A removable hood closes the open side of a sheet-metal cabinet. At its front and rear ends the hood's sheet meets the cabinet's sheet edge to edge, both 3 mm thick and in one plane. We need a piece behind each of these two joints that the hood screws to; it is welded to the cabinet. 240 a year.

Datum is the cabinet's vertical edge and its lower end. The hood's edge begins 2 mm further out. The hood has clearance holes for M5 button-head screws of 8 mm length, 20 out from the datum edge, at heights of 47, 397 and 687. The cabinet is 746 high there. Near its top and bottom other sheets are welded in, so stay 20 away from both ends.

The hood weighs about 26 kg and hangs on six such screws. Dealers take it off for service.

A 3 mm sheet is too thin for an M5 thread that is opened at every service, so the threads go into a strip of their own. It is S235, 5 mm thick, laser-cut flat. An 8 mm screw through the hood's 3 mm just fills that thread.

The strip is 55 wide. Of this, 20 lie behind the cabinet's sheet for the weld and 35 stand out behind the hood. The screws at 20 then have 15 mm to the free edge, and the hood rests on a broad face, which also covers the 2 mm gap.

It is 689 long, from 25 to 714 above the cabinet's lower end, so it clears the sheets at both ends and holds all three screws. Six screws share 26 kg, which is little. The length serves more to keep the thin edge straight. The strip is flat and has plain through threads, so one part fits both ends.

CAD program (build123d, mm):

```python
"""Hood strip. The cabinet's vertical edge lies at x = -1015 and its lower end at y = 643; the hood is toward -x."""

from build123d import *

BLOCK_TOP = 637
CABINET_SEAM = -1015
CABINET_TOP = 1392
CABINET_LOW = BLOCK_TOP + 6
HOOD_SCREWS = (690, 1040, 1330)


def outline(*corners):
    """A face through corners (x, y) or (x, y, radius)."""
    with BuildSketch(mode=Mode.PRIVATE) as face:
        Polygon(*[c[:2] for c in corners], align=None)
        for c in corners:
            if len(c) > 2:
                fillet(face.vertices().sort_by_distance((c[0], c[1], 0))[0], c[2])
    return face.sketch


def span(x0, x1, y0, y1, r=0):
    return outline(*[c + ((r,) if r else ()) for c in ((x0, y0), (x1, y0), (x1, y1), (x0, y1))])


def holes(d, points):
    with Locations(*points):
        Circle(d / 2, mode=Mode.SUBTRACT)


HOOD_STRIP_T = 5

with BuildPart() as strip:
    with BuildSketch():
        add(span(CABINET_SEAM - 35, CABINET_SEAM + 20, CABINET_LOW + 25, CABINET_TOP - 35))
        holes(5, [(CABINET_SEAM - 20, z) for z in HOOD_SCREWS])
    extrude(amount=HOOD_STRIP_T)

result = strip.part
```
